- The pivot of a folding propeller blade; 600 a year.
- Datum: the hub's upper face.
- Below: a seat in the hub, 6.0 mm across and 2 mm deep, with an M4 thread under it.
- Above: a 3 mm aluminium plate, its underside 9.6 mm over the datum, with a 6.2 mm hole.
- Between them: the blade's root, with an 8.2 mm bore, and washers for an 8 mm shaft. They must stay free to turn when the M4 screw from above is tight.
- Load: the blade pulls sideways with 1.9 kN at 6,000 rpm, at 4.5 mm above the datum.
- The blade turns on it by 90° at each start and each stowing, without oil, in rain.

The blade's pull shouldn't bend the M4 screw. A stepped bush takes it instead: an 8 mm body for the blade, and a 5.95 mm spigot at each end, one in the hub and one in the plate. The hub's end, nearer the blade, gets about 1.0 kN. With a 4.2 mm bore the spigot has 14 mm² of steel, so the shear is 72 MPa.

The body is 9.6 mm long, and its shoulders meet hub and plate. The screw clamps these shoulders, and the blade keeps its own light friction. The spigots are 1.8 mm long, 0.2 mm less than the seat, so they never touch its floor and hold the shoulders apart.

Stainless 303 doesn't rust under the blade and turns well from bar. Both ends are alike, so the bush can't be fitted wrongly.

The part in CadQuery (millimetres):

```python
"""Blade bush. Its spigots sit in the hub and the plate, so the blade's pull of 1.9 kN is taken in double shear. It fits either way up.
z = 0 is at its middle, 4.8 mm above the hub's upper face."""

import cadquery as cq

ROOT_T = 7
BUSH_D = 8
WASHER_T = 1
WAVE_H = 0.6
HUB_GAP = ROOT_T + 2 * WASHER_T + WAVE_H
BUSH_BORE, SPIGOT_D, SPIGOT_SEAT = 4.2, 6, 2

bush = (
    cq.Workplane("XY")
    .cylinder(HUB_GAP + 2 * SPIGOT_SEAT - 0.4, SPIGOT_D / 2 - 0.025)
    .edges("%CIRCLE")
    .chamfer(0.3)
    .union(cq.Workplane("XY").cylinder(HUB_GAP, BUSH_D / 2))
    .faces(">Z")
    .workplane()
    .hole(BUSH_BORE)
)

result = bush
```
